Three of these go into each unit, 360 a year. Each is the seat between a levelling screw and an aluminium platform. Datum: the screw's axis at the platform's underside.

The levelling screw is hardened stainless and ends in a ball of 6 mm radius, with a 5 mm bore through its middle. It presses with up to 320 N, turns during levelling, and may stand up to 1 degree out of square. It must bear all round at any tilt and be held sideways, because these seats alone locate the platform.

The platform has a flat-bottomed recess, 10 mm across and 1.5 deep. Nothing may stand out of it. An M4 screw, square to the platform, passes through the middle. No grease is allowed.

A ball in a cone touches on a full circle however it leans, and centres itself. So the cup is a disc with a 120 degree cone, an angle that stock spot drills have.

The ball, 6 mm in radius, meets that cone on a circle 6 mm across. This lies outside the ball's 5 mm bore and inside the cone's 8 mm mouth, and a lean of 1 degree shifts the ball's bore by only 0.1 mm. At 320 N along the screw the cone is pressed with 370 N square to its slope, so the circle carries 20 N per millimetre of its length.

Phosphor bronze runs dry against stainless without seizing, and spares the softer aluminium from the turning ball. The disc is turned from bar in one chucking, so cone and rim are concentric, then parted and faced to 1.5 mm to lie flush. It is 9.9 mm across, which drops into the recess with 0.05 mm a side. A 4.5 mm hole passes the M4 screw.

The part in build123d (millimetres):

```python
"""Jack cup. The jack screw's ball end turns and tilts in its cone; the three cups locate the platform.
Drawn upside down: Z=0 is the platform's underside, and +Z points down, toward the jack screw."""

from build123d import *

CUP_D, CUP_T, CUP_PLAY, CUP_MOUTH, CUP_CONE = 10, 1.5, 0.1, 8, 120  # let flush into the platform
CLEAR = {3: 3.4, 4: 4.5, 5: 5.5}
HANGING = (Align.CENTER, Align.CENTER, Align.MAX)

with BuildPart() as cup:
    Cylinder((CUP_D - CUP_PLAY) / 2, CUP_T, align=HANGING)
    CounterSinkHole(CLEAR[4] / 2, CUP_MOUTH / 2, counter_sink_angle=CUP_CONE)

result = cup.part
```
